- Protects the leads of a wheel motor where they leave its hollow steel axle.
- Window: a round-ended slot, 11.5 mm along the axle and 8 mm across, cut through the wall.
- At the window the axle is a collar, 26 mm in diameter and 13.5 mm long, with a bearing at one end and the stator at the other. The bore is 8.8 mm.
- Three phase leads of 2.4 mm pass through one window, and an encoder cable of 2.5 mm through the other. All turn sharply there.
- The leads barely move, but the wheel shakes and the windings run hot.
- It must stay in place while the leads are threaded.
- Two windows an axle, two axles a robot: 8,000 a year.

The edges of the milled slot would cut the leads' insulation, so the window needs a soft lining that stands heat. Silicone does both, and it stretches enough to be pushed in by hand.

The body is a round-ended sleeve 9.5 mm deep, 0.9 mm more than the 8.6 mm wall. At its root it is 0.3 mm larger than the window each way, so it holds by its own squeeze. A 1 degree taper brings the tip down to about the window's size, which starts it easily and lets it leave the mould.

An 8 mm body would stop 0.6 mm short of the bore at the window's ends, and the inner edge there, round which the leads turn, would be bare steel and could cut them. At 9.5 mm the tip stands 0.9 mm into the bore and covers that edge, and 7 mm stays free between the tips of the two grommets. Along the window's sides the round bore puts the edge 1.7 mm beyond the tip. It stays bare there, but the 6 mm opening keeps the leads off the sides, which are 8 mm apart.

A 1 mm lip stops it from slipping into the bore. The lip is 12.9 mm long, to fit on the 13.5 mm collar between bearing and stator, and 11 mm wide.

The walls are about 1 mm, which leaves an opening of at least 9.5 × 6 mm, enough for the three phase leads.

CAD program (build123d, mm):

```python
"""Lead grommet."""

from functools import cache
from build123d import *

GROMMET_WALL = 1
LEAD_WINDOW = (8, 28.5, 40)
GROMMET, GROMMET_L = (LEAD_WINDOW[2] - LEAD_WINDOW[1], LEAD_WINDOW[0]), 9.5  # its tip covers the edge at the bore, round which the leads turn


@cache
def make_lead_grommet():
    with BuildPart() as grommet:
        with BuildSketch():
            SlotOverall(*(v + 0.3 for v in GROMMET))
        extrude(amount=-GROMMET_L, taper=1)
        with BuildSketch():  # its lip lies on the axle's collar
            SlotOverall(GROMMET[0] + 1.4, GROMMET[1] + 3)
        extrude(amount=GROMMET_WALL)
        with BuildSketch(Plane.XY.offset(-GROMMET_L)):
            SlotOverall(*(v - 2 * GROMMET_WALL for v in GROMMET))
        extrude(amount=GROMMET_L + GROMMET_WALL, taper=-1, mode=Mode.SUBTRACT)
    return grommet.part


result = make_lead_grommet()
```
